A sheet-metal box cover, about 0.7 kg with its switches, stands on a flat tray and must come off for service without loosening the tray. Four of these pieces hold it, two at each end.

Datum: the corner where the cover's end wall meets the tray.

- Tray: an M5 button-head screw, head 9.5 mm across, 8 mm outward from the corner. It also holds the tray to the machine.
- Cover: an M4 thread in the end wall, 12 mm forward of the tray, for a button-head screw 7.6 mm across.
- The two faces are at 90 degrees.
- Each piece must take a 50 N pull on the cover, straight off the tray.
- Oil mist; no paint where metal should touch metal.
- 2,000 a year.

Two screws on two faces at a right angle call for a small bent angle. At 2,000 a year it is laser-cut from DC01 and bent once, which needs no press tool. Zinc protects it and keeps the contact faces bare of paint.

The sheet is 1.5 mm and the strip 12 mm wide. A 50 N pull bends the leg over the edge of the M5 head, 2.5 mm from the middle of the other leg: 125 N mm on 4.5 mm³ is 28 MPa.

The inside radius is 1 mm, so the bend ends 2.5 mm from the corner. The M5 head begins at 3.25 mm and lies flat. The leg on the tray is 14 mm long and the ear on the cover 18, each reaching 6 mm past its screw's centre. The holes are 5.5 and 4.5 mm.

CAD program (build123d, mm):

```python
"""Cover bracket. The leg lies on y = 0, the ear on z = 0."""

import math
from typing import NamedTuple
from build123d import *

NY = (0, -1, 0)
PZ = (0, 0, 1)
LOW = (Align.CENTER, Align.CENTER, Align.MIN)
COARSE = {3: 0.5, 4: 0.7, 5: 0.8, 6: 1, 8: 1.25, 10: 1.5, 12: 1.75}
LEAD = 0.5  # lead-in chamfer of seats


class Holes(NamedTuple):
    """Like holes that enter at their mouths and run one way. kind: drill, tap, ream, bore, or sink (flat-bottomed)."""

    kind: str
    d: float
    depth: float
    way: tuple
    mouths: list
    through: bool = True
    fine: float = 0
    lead_angle: float = 45

    @property
    def pitch(self):
        return self.fine or COARSE[self.d]

    @property
    def lead_length(self):
        return round(LEAD / math.tan(math.radians(self.lead_angle)), 3)

    def turned_round(self):
        """The same through holes, entered from their far ends."""
        return self.shifted(self.kind, self.d, self.depth, self.depth)._replace(way=tuple(-k for k in self.way), lead_angle=self.lead_angle)

    def shifted(self, kind, d, depth, by=0, through=True):
        """Other holes on the same axes, with their mouths further along."""
        return Holes(kind, d, depth, self.way, [tuple(Vector(m) + Vector(self.way) * by) for m in self.mouths], through)


BRACKET, BRACKET_T, BRACKET_SCREW = (12, 14, 18), 1.5, (8, 12)  # width, leg, ear; places of its two screws


def facing(at, way):
    """A place whose z points that way."""
    return Location(Plane(origin=tuple(at), z_dir=way))


def pierce(*sets):
    for h in sets:
        with Locations(*[facing(m, h.way) for m in h.mouths]):
            Cylinder(h.d / 2, h.depth, align=LOW, mode=Mode.SUBTRACT)
            if h.kind == "tap" and not h.through:
                Cylinder((h.d - h.pitch) / 2, h.depth + 2 * h.pitch, align=LOW, mode=Mode.SUBTRACT)
            if h.kind in ("ream", "bore") and h.d > 5:
                Cone(h.d / 2 + LEAD, h.d / 2, h.lead_length, align=LOW, mode=Mode.SUBTRACT)


def folded(line, thickness, radius, plane):
    """The section of a bent sheet whose middle follows the line."""
    with BuildSketch(plane) as shape:
        with BuildLine():
            FilletPolyline(*line, radius=radius + thickness / 2)
        trace(line_width=thickness)
    return shape.sketch


t = BRACKET_T
with BuildPart() as bracket:
    extrude(folded([(-t / 2, BRACKET[1]), (-t / 2, t / 2), (-BRACKET[2], t / 2)], t, 1, Plane.YZ), BRACKET[0] / 2, both=True)
    pierce(Holes("drill", 5.5, t, NY, [(0, 0, BRACKET_SCREW[0])]), Holes("drill", 4.5, t, PZ, [(0, -BRACKET_SCREW[1], 0)]))

result = bracket.part
```
